- Body of a double-acting air cylinder, 40 mm bore and 125 mm stroke; the customer also mounts the whole unit by it.
- Datum: rear end face on the bore axis, y across, z up. The end plates stand 156 mm apart.
- Each plate has a 39.92 mm spigot (2 mm long at the rear, 3.5 mm at the front), a face O-ring of 41.5 mm inside diameter, and four M6 screws at y ±33, z ±27 that reach up to 13.5 mm in.
- Air crosses from plate to plate at y -25.8, z 18.5, where each plate has a face O-ring of 5 mm inside diameter.
- The piston enters from the front; its lips measure 40.7 mm when free.
- Six M5 screws in 10.5 mm counterbores, on a 112 mm circle in the rear plate (every 60° from the top), must be reached from the front.
- On top: two type 8 switches (neck 5.3, inside 6.6, depth 5). Other sides: roll-in slot nuts, neck 8, inside 20 wide.
- 8 bar; 1,500 a year.

Switch slots, nut slots and an air way all run the full length, so an extrusion in 6063-T6 gives them at once, and 1,500 a year carries the die. Only the bore and the ends are machined; the part is then anodised.

The outline is an 85 mm square with 12 mm bevels. Its sides pass the M5 counterbores with 0.75 mm to spare, so a key reaches the screws. The switch slots lie in a recess in the top face and leave 4.5 mm of wall to the bore: 0.8 x 20 / 4.5 = 3.6 MPa at 8 bar.

The front of the bore opens with a 20° cone, 2 mm long, to 41.46 mm. That takes in the 40.7 mm lips and still ends inside the 41.5 mm O-ring. The air way is a 4 mm hole from the die. Each end has four M6 threads 16 mm deep, which take the screws' full reach.

CAD program (FreeCAD, mm):

```python
"""Barrel, along X: the rear end face, the brief's datum, lies at x = 88 and the front one at x = 244."""

import math
import FreeCAD as App
import Part
from FreeCAD import Vector

bore = 40
edge = 0.5
lead = 0.3
drill_angle = 140
pitches = {5: 0.8, 6: 1, 8: 1.25, 16: 2, 22: 1}
lead_angle = 20  # of a cone that a seal slides over
barrel_x = 88
cap_x = 244
air_d = 4
channel_y, channel_z = -25.8, 18.5  # air way to the front of the piston
barrel_w, barrel_bevel = 85, 12
top_slot_w, top_slot_floor = 29, 29
switch_y, switch_neck, switch_w, switch_lip, switch_depth = 8, 5.3, 6.6, 1.7, 5  # slots for type 8 proximity switches
t_neck, t_lip, t_w, t_wall, t_depth, t_floor_w = 8.1, 4.5, 20, 8, 12.25, 11.5  # profile 8 T-slots, for roll-in slot nuts
tie_y, tie_z, tie_screw, tie_thread = 33, 27, 6, 16
tie_spots = [(sy * tie_y, sz * tie_z) for sy, sz in ((1, 1), (-1, 1), (-1, -1), (1, -1))]
bore_lead = 2  # long, at the front end, where the piston goes in


def sin(angle):
    return math.sin(math.radians(angle))


def cos(angle):
    return math.cos(math.radians(angle))


def tan(angle):
    return math.tan(math.radians(angle))


bore_mouth = bore + 2 * bore_lead * tan(lead_angle)
along = Vector(1, 0, 0)


def across(x, outline):
    """The closed wire through the points (y, z) in the plane across the axis at x."""
    return Part.makePolygon([Vector(x, y, z) for y, z in [*outline, outline[0]]])


def point_of(d):
    return d / 2 / tan(drill_angle / 2)


def core_of(d):
    return round(d - pitches[d] + 0.01, 1)


def drilled_for(d, thread):
    return thread + 3 * pitches[d]


def mouth_of(d):
    return d + 2 * lead


def tapped(d, thread, above=1):
    """The room of a tapped hole below z = 0, with a drill's point and a 90 degree mouth."""
    core, drilled, mouth = core_of(d), drilled_for(d, thread), mouth_of(d)
    outline = [
        (0, above),
        (mouth / 2 + above, above),
        (d / 2, d / 2 - mouth / 2),
        (d / 2, -thread),
        (core / 2, -thread),
        (core / 2, -drilled),
        (0, -drilled - point_of(core)),
    ]
    wire = Part.makePolygon([Vector(r, 0, z) for r, z in [*outline, outline[0]]])
    return Part.Face(wire).revolve(Vector(0, 0, 0), Vector(0, 0, 1), 360)


def profile(top, side, inset=0):
    """The bevelled square, with the notch top in its upper face and side in the three others."""
    half = barrel_w / 2 - inset
    flat = barrel_w / 2 - barrel_bevel - inset * tan(22.5)
    outline = []
    for quarter, notch in enumerate((top, side, side, side)):
        face = [(flat, half), *notch, *[(-y, z) for y, z in notch[::-1]], (-flat, half)]
        turn = 90 * quarter
        outline += [(round(y * cos(turn) - z * sin(turn), 6), round(y * sin(turn) + z * cos(turn), 6)) for y, z in face]
    return outline


def barrel_outline():
    half = barrel_w / 2
    switch = [(switch_neck / 2, 0), (switch_neck / 2, switch_lip), (switch_w / 2, switch_lip), (switch_w / 2, switch_depth)]
    switch += [(-y, depth) for y, depth in switch[::-1]]
    top = [(top_slot_w / 2, half), (top_slot_w / 2, top_slot_floor), *[(switch_y + y, top_slot_floor - depth) for y, depth in switch]]
    t_slot = [(t_neck, 0), (t_neck, t_lip), (t_w, t_lip), (t_w, t_wall), (t_floor_w, t_depth)]
    return profile(top, [(width / 2, half - depth) for width, depth in t_slot])


def seam_bevel(x, way):
    """What breaking the outer edge of the bevelled square at x takes away."""
    w = barrel_w + 2
    waste = Part.makeBox(edge, w, w, Vector(min(x, x - way * edge), -w / 2, -w / 2))
    kept = Part.makeLoft([across(x - way * edge, profile([], [])), across(x, profile([], [], edge))], True, True)
    return waste.cut(kept)


length = cap_x - barrel_x
barrel = Part.Face(across(barrel_x, barrel_outline())).extrude(Vector(length, 0, 0))
barrel = barrel.cut(Part.makeCylinder(bore / 2, length, Vector(barrel_x, 0, 0), along))
barrel = barrel.cut(Part.makeCylinder(air_d / 2, length, Vector(barrel_x, channel_y, channel_z), along))
barrel = barrel.cut(Part.makeCone(bore / 2 + edge, bore / 2, edge, Vector(barrel_x, 0, 0), along))
barrel = barrel.cut(Part.makeCone(bore / 2, bore_mouth / 2, bore_lead, Vector(cap_x - bore_lead, 0, 0), along))
for x, way in ((barrel_x, -1), (cap_x, 1)):
    outward = App.Rotation(Vector(0, 0, 1), Vector(way, 0, 0))
    for y, z in tie_spots:
        hole = tapped(tie_screw, tie_thread)
        hole.Placement = App.Placement(Vector(x, y, z), outward)
        barrel = barrel.cut(hole)
    barrel = barrel.cut(seam_bevel(x, way))

result = barrel
Part.show(result)
```
